- Job: closes the right wheel arch of a robotic mower on its inner side, so that clippings and water from the wheel stay out of the body
- Datum: the wheel's axis and the mower's middle plane; "out" is the distance from that plane, in mm
- Tyre: radius 112.5, inner face 195 out
- Off the ground, the wheel swings 3° down about a point on its axis 56 out
- A bearing barrel, 35 in diameter, runs along the axis to 192 out and swings with the wheel
- Cutting deck: its edge moves up and down 183 out, behind the axle
- Support: two frame posts 179 out, 96 ahead of and 40 behind the axis, tops 13.5 above it; 4.2 screws from above
- The body shell's foot stands 123.5 behind the axis
- Load: thrown grass and stones only
- Quantity: 20,000 a year

There are 12 mm between deck and tyre, so this is a thin wall: 2.4 mm of PP, which is tough and sheds wet grass. It stands from 189 to 191.4 mm out. The dropped tyre leans in by 2.6 mm at the wall's lowest edge, and 1 mm remains.

The barrel sinks about 7 mm there, so a closed hole would catch it. I end the wall just above the axis and cut a half round of 39 mm diameter over the barrel. The housing can then also be set down from above.

Behind the axle the wall reaches 52.5 mm below the axis. A return runs outward behind the tyre, 8 mm clear of the studs.

Two ribbed lugs stand on the frame's posts. Their screw slots are open toward the mower's middle, so the piece leaves its mould along the axle without slides.

The model, in build123d:

```python
"""Right wheel housing.

x points to the mower's left from its middle plane, so this piece lies at negative x; y points rearward from the wheel's axis, and z up from the lawn, 112.5 below that axis."""

import math
from build123d import *

WALL, THIN, DRAFT = 3.0, 2.4, 1.0
CLEAR = 4.6
WHEEL_R = 112.5
AXLE_Z = WHEEL_R
ARCH_FOOT = 123.5                                                            # where the wheel housing ends behind it
CARTRIDGE_D = 36.0
HOUSING = [(-116, 113, 0), (40, 113, 0), (66, 60, 15), (ARCH_FOOT - 0.1, 60, 0), (ARCH_FOOT - 0.1, 168, 0), (52, 236, 30), (-50, 236, 30), (-116, 166, 20)]   # the wall behind each wheel: y, z, radius
HOUSING_X, HOUSING_LIP, HOUSING_SCREWS, HOUSING_SEAT = 191.4, 232.0, [(179.0, -96.0), (179.0, 40.0)], 126.0


def lean(height, draft=DRAFT):
    return abs(height) * math.tan(math.radians(draft))


def oblong(x0, x1, y0, y1, r=0):
    return [(x0, y0, r), (x1, y0, r), (x1, y1, r), (x0, y1, r)]


def outline(corners, grow=0.0, z=0.0):
    """A closed wire through anticlockwise corners (x, y, radius), grown all round."""
    points, runs = [Vector(x, y, z) for x, y, _ in corners], []
    for k, p in enumerate(points):
        u, v = (p - points[k - 1]).normalized(), (points[(k + 1) % len(points)] - p).normalized()
        turn = math.atan2(u.cross(v).Z, u.dot(v))
        out = (u + v).normalized().cross(Vector(0, 0, 1))
        p, r = p + out * (grow / math.cos(turn / 2)), corners[k][2] and max(corners[k][2] + grow * math.copysign(1, turn), 0.5)
        back = r * abs(math.tan(turn / 2))
        runs.append((p - u * back, p - out * math.copysign(r / math.cos(turn / 2) - r, turn), p + v * back) if r else (p,))
    edges = []
    for k, run in enumerate(runs):
        edges += [Edge.make_three_point_arc(*run)] if len(run) == 3 else []
        edges.append(Edge.make_line(run[-1], runs[(k + 1) % len(runs)][0]))
        assert (edges[-1] % 0).dot(points[(k + 1) % len(runs)] - points[k]) > 0, f"the radii at {corners[k]} overlap"
    return Wire(edges)


def stack(corners, levels):
    """A solid through one outline at levels (z, grown by)."""
    return Solid.make_loft([outline(corners, grow, z) for z, grow in levels], ruled=True)


def prism(corners, z0, z1, grow=0.0, draft=DRAFT):
    """An outline drawn from z0 to z1, narrowing by the draft on the way."""
    if not draft:
        return Solid.extrude(Face(outline(corners, grow, z0)), (0, 0, z1 - z0))
    return stack(corners, [(z0, grow), (z1, grow - lean(z1 - z0, draft))])


def rod(start, end, d):
    way = Vector(end) - Vector(start)
    return Solid.make_cylinder(d / 2, way.length, Plane(start, z_dir=way))


def across(corners, x0, x1, grow=0.0, draft=0.0):
    """An outline of (y, z, radius) drawn along x."""
    return Plane.YZ * prism(corners, x0, x1, grow, draft)


def join(*shapes):
    add(list(shapes), clean=False)


def cut(*shapes):
    add(list(shapes), mode=Mode.SUBTRACT, clean=False)


def wheel_housing():
    """The left one: it closes the arch toward the deck, returns behind the tyre, and stands on two forked lugs."""
    inner, (rear, foot, _), shoulder = HOUSING_X - THIN, HOUSING[3], HOUSING[4][1]
    with BuildPart() as housing:
        join(across(HOUSING, HOUSING_X, inner, 0, DRAFT), across(oblong(rear - THIN - 0.3, rear, foot, shoulder - 8), HOUSING_X, HOUSING_LIP, 0, 0.6))
        cut(rod((inner - 1, 0, AXLE_Z), (HOUSING_X + 1, 0, AXLE_Z), CARTRIDGE_D + 3))
        for x, y in HOUSING_SCREWS:
            rise = lean(inner - x, 0.6)
            join(across(oblong(y - 9, y + 9, HOUSING_SEAT - rise, HOUSING_SEAT + WALL + rise), inner, x - 6, 0, 0.6))
            join(*(across(oblong(y + i - 0.9, y + i + 0.9, HOUSING_SEAT + 1, HOUSING_SEAT + 45), inner, inner - 7, 0, 0.6) for i in (-7, 7)))
            cut(prism(oblong(x - 12, x + CLEAR / 2, y - CLEAR / 2, y + CLEAR / 2, 2.2), HOUSING_SEAT - 1, HOUSING_SEAT + WALL + 1, 0, 0))
    return housing.part


result = mirror(wheel_housing(), Plane.YZ)
```
